- Spreads the push of one lift cylinder into a welded deck; 40 a year.
- Datum: the cylinder's axis and the underside of the deck plate.
- Two webs and two ribs form a square bay, 375 mm between faces, round the axis.
- A load cell, Ø88 with a 36 mm bore, pushes up with as much as 322 kN through a slide washer (Ø103.6, bore 50, 2 mm thick). The washer's upper face is 52 mm below the deck plate. The cell slides up to 8 mm any way under it.
- A Ø32 sleeve on the cylinder's rod passes up through the cell. Its Ø70 flange, underside 22 mm below the deck plate, must catch the deck if it lifts, but stay 2 mm clear otherwise. The sleeve is put in last, from above, through a Ø76 hole in the deck plate.

To reach all four walls of the bay, the pad is a block 374.7 mm square, flame cut from S355 and welded in; the missing 0.3 mm is for fitting. It is 60 mm thick, so its underside hangs 8 mm below the washer's upper face. A cup of Ø104 and 8 mm depth there keeps the washer in place.

The bore is Ø50 and the counterbore for the flange Ø88, 9 mm clear of the sleeve all round, so the 8 mm slide never touches it. The counterbore is 24 mm deep, which sets the 2 mm gap under the flange.

Between cup and counterbore 28 mm remain. Sheared round the cell's 88 mm edge, they see 322,000 / (π x 88 x 28) = 42 MPa. The counterbore is milled first, as the deck plate covers its rim later. The cup is cut in the finished deck, where welding no longer tilts it.

The part in CadQuery (millimetres):

```python
"""Load pad. The origin lies on the cylinder's axis in the pad's underside, 60 below the underside of the deck plate; z points up."""

import cadquery as cq

DECK_TOP = 1050
MAT_T, DECK_T = 5, 25
DECK_UNDER = DECK_TOP - MAT_T - DECK_T
PLATE_T = 25  # webs, ribs, flanges and bulkheads
GRID = 200  # webs and ribs lie this far to each side of a cylinder
FIT_UP = 0.3  # of a plate that is welded in between others; the fitter grinds a tight one to suit
PAD_W, PAD_T, CUP_PLAY, CUP_DEPTH = 2 * GRID - PLATE_T - FIT_UP, 60, 16, 8  # over each load cell
HOLD_D = 32
HOLD_L = 132
HOLD_FLANGE_D = 70
HOLD_FLANGE_T = 14
HOLD_GAP = 2
HOLD_PLAY = 18
LOAD_CELL_D = 88
LOAD_CELL_H = 58
ROD_CUP = 36
DOME_H = 28
SLIDE_T = 2
ROD_TOP = DECK_UNDER - PAD_T + CUP_DEPTH - SLIDE_T - LOAD_CELL_H - DOME_H + ROD_CUP
HOLD_SINK = DECK_UNDER - (ROD_TOP - ROD_CUP + HOLD_L - HOLD_FLANGE_T - HOLD_GAP)  # depth of the sleeve's counterbore in the load pad
TOOLING_D = 9  # holes by which plates are clamped for milling and hung for painting


result = (
    cq.Workplane("XY")
    .box(PAD_W, PAD_W, PAD_T, centered=(True, True, False))
    .edges("|Z")
    .fillet(20)
    .faces("<Z")
    .workplane(origin=(0, 0, 0))
    .hole(LOAD_CELL_D + CUP_PLAY, CUP_DEPTH)
    .faces(">Z")
    .workplane(origin=(0, 0, PAD_T))
    .cboreHole(HOLD_D + HOLD_PLAY, HOLD_FLANGE_D + HOLD_PLAY, HOLD_SINK)
    .polarArray(400 / 2, 45, 360, 4)
    .hole(TOOLING_D)
)
```
